One of two plates that join a lifter's arm to its tilt pivot, a 20 mm pin; positions are forward and up from there. The arm, 60 mm square steel tube, lies against the plate's inner side: its axis is 80 up, its closed end 85 forward. A 16 mm latch shaft crosses at 100/80, and an 8 mm stop pin is pressed in at 72.5/68. Folded, the plate rests on a 12 mm pin at 55.3/0.5 and must miss a 20 mm catch pin at 78/13. Raised by 90 degrees, it meets a face that runs behind the pivot, 30 mm from it at the nearest, and climbs backward at 50 degrees. The pivot loads it with 13 kN, 6.6 of it across the line to the arm. Its outer face lies 40 mm from the arm's middle. Yearly need: 400.

Both stops meet the plate's edges 30 mm from the pivot, so the plate becomes a slanted strap 60 mm wide with a round end of 30 mm radius. Its upper edge climbs forward at 40 degrees and lands flat on the raised stop. The lower edge is about a degree steeper; it lies on the rest pin and passes the catch pin with 1.5 mm to spare. At the top the strap runs on to 168 mm forward, which gives a long weld on the arm.

The arm's underside is 78 mm along the strap from the pivot. There 6.6 kN makes 515 N m, and 10 x 60 mm of S355 sees 86 MPa in bending, plus 19 from the push along the strap.

The outline is laser-cut with undersized holes. Welding pulls a fork out of line, so the outer face is then milled to its 40 mm and the holes are reamed in a jig that locates on the two stop edges. The pivot hole has a lead-in outside.

The part in OpenSCAD (millimetres):

```openscad
// Left cheek. The origin is on the pivot's axis, in the outer face; x runs backward (forward is -x), y up and z inward to the arm.

$fn = 96;
eps = 0.01;

LEAD = 0.5;
TILT_Y = -52;
TILT_Z = 117;
LIFT = 60;
LIFT_Z = 197;
LIFT_ROOT = -140;
LIFT_CAP_T = 3;
FLAT_T = 10;
CHEEK_R = 30;
CHEEK_TIP = 3;
PIVOT_D = 20;
CATCH_Y = -130;
CATCH_Z = 130;
CATCH_D = 20;
CATCH_GAP = 1.5;
STUD_Y = 6;
STUD_Z = 118;
LATCH_Y = -152;
LATCH_D = 16;
LATCH_RANGE = 22;
LATCH_STOP_R = 30;
LATCH_STOP_D = 8;

function polar(r, a) = r * [cos(a), sin(a)];
function bearing(v) = atan2(v.y, v.x);

ROOT_CORNER = [LIFT_ROOT + LIFT_CAP_T - TILT_Y, LIFT_Z + LIFT / 2 - TILT_Z];
CATCH = [CATCH_Y - TILT_Y, CATCH_Z - TILT_Z];
LATCH = [LATCH_Y - TILT_Y, LIFT_Z - TILT_Z];
STUD_FOLDED = [TILT_Z - STUD_Z, STUD_Y - TILT_Y];
CHEEK_LOWER = bearing(CATCH) + acos((CHEEK_R + CATCH_GAP + CATCH_D / 2) / norm(CATCH));
STOP_BEARING = bearing(STUD_FOLDED - LATCH) - LATCH_RANGE / 2;
LATCH_STOP = LATCH + polar(LATCH_STOP_R, STOP_BEARING);

// The point at that height on the tangent to the cheek's round end.
function on_edge(normal, height) = [(CHEEK_R - height * sin(normal)) / cos(normal), height];

// Folded, its lower edge lies on the rest pin; raised, its upper edge meets the face behind the pivot.
module cheek_outline() {
    tip = on_edge(CHEEK_LOWER, ROOT_CORNER.y - CHEEK_TIP);
    hull() {
        rotate(CHEEK_LOWER) circle(r = CHEEK_R);
        polygon([ROOT_CORNER, [tip.x, ROOT_CORNER.y], tip]);
    }
}

difference() {
    linear_extrude(FLAT_T)
        difference() {
            cheek_outline();
            circle(d = PIVOT_D);
            translate(LATCH) circle(d = LATCH_D);
            translate(LATCH_STOP) circle(d = LATCH_STOP_D);
        }
    // lead-in of the pivot's bore
    translate([0, 0, -eps])
        cylinder(h = LEAD + 2 * eps, r1 = PIVOT_D / 2 + LEAD + eps, r2 = PIVOT_D / 2 - eps);
}
```
